A plastic junction box has to be fixed to the back of a glass solar module and sealed there for 30 years outdoors.

- Underside of the box's body: flat, 109.8 x 38.8 mm, with corner radius 3.9 mm. At its centre is a 12 mm square window with 2 mm corners.
- The glass has a 10 mm hole on the same centre. Live conductors rise through hole and window and must stay free to be soldered.
- Liquid potting is poured into the box later and must not run out underneath.
- Box and lid stand 18.6 mm high. The module's rear plane is 20.4 mm behind the glass, and nothing may pass it.
- Glass and plastic expand differently from -40 to +85 °C.
- The dispenser needs a gap of 0.5 mm or more.
- 1,000,000 a year.

Fixing and sealing are one job here, so a layer of silicone does both. It bonds to glass and plastic, stays soft in the cold and gives as the two expand differently. It is dispensed onto the glass, and the box is then pressed into it.

The layer is 0.8 mm thick. That is above the dispenser's 0.5 mm minimum, and it leaves 20.4 - 18.6 - 0.8 = 1.0 mm between the lid and the module's rear plane.

It covers the underside out to the body's edge and forms a closed ring that holds the potting. The middle is left open to the size of the box's window, 12 mm square. Its edge stays 1 mm or more outside the 10 mm hole, clear of the conductors.

CAD program (CadQuery, mm):

```python
"""Box bed."""

import math

import cadquery as cq

BOX_L = 110
BOX_W = 39
BOX_R = 4
DRAFT = 1
BED_T = 0.8
WINDOW = 12
SEAT_Z = 4.4
TERMINAL_T = 0.8
TERMINAL_TOP = SEAT_Z + TERMINAL_T
CORE_D = 2.4
PARTING_Z = TERMINAL_TOP + CORE_D / 2


def box_outline(z, inset=0):
    """The box's drafted outline at a height."""
    inset += (PARTING_Z - z) * math.tan(math.radians(DRAFT))
    return (
        cq.Sketch()
        .rect(BOX_L - 2 * inset, BOX_W - 2 * inset)
        .vertices()
        .fillet(BOX_R - inset)
    )


window = (
    cq.Workplane("XY")
    .rect(WINDOW, WINDOW)
    .extrude(BED_T)
    .edges("|Z")
    .fillet(BOX_R / 2)
)

bed = cq.Workplane("XY").placeSketch(box_outline(0)).extrude(BED_T).cut(window)

result = bed
```
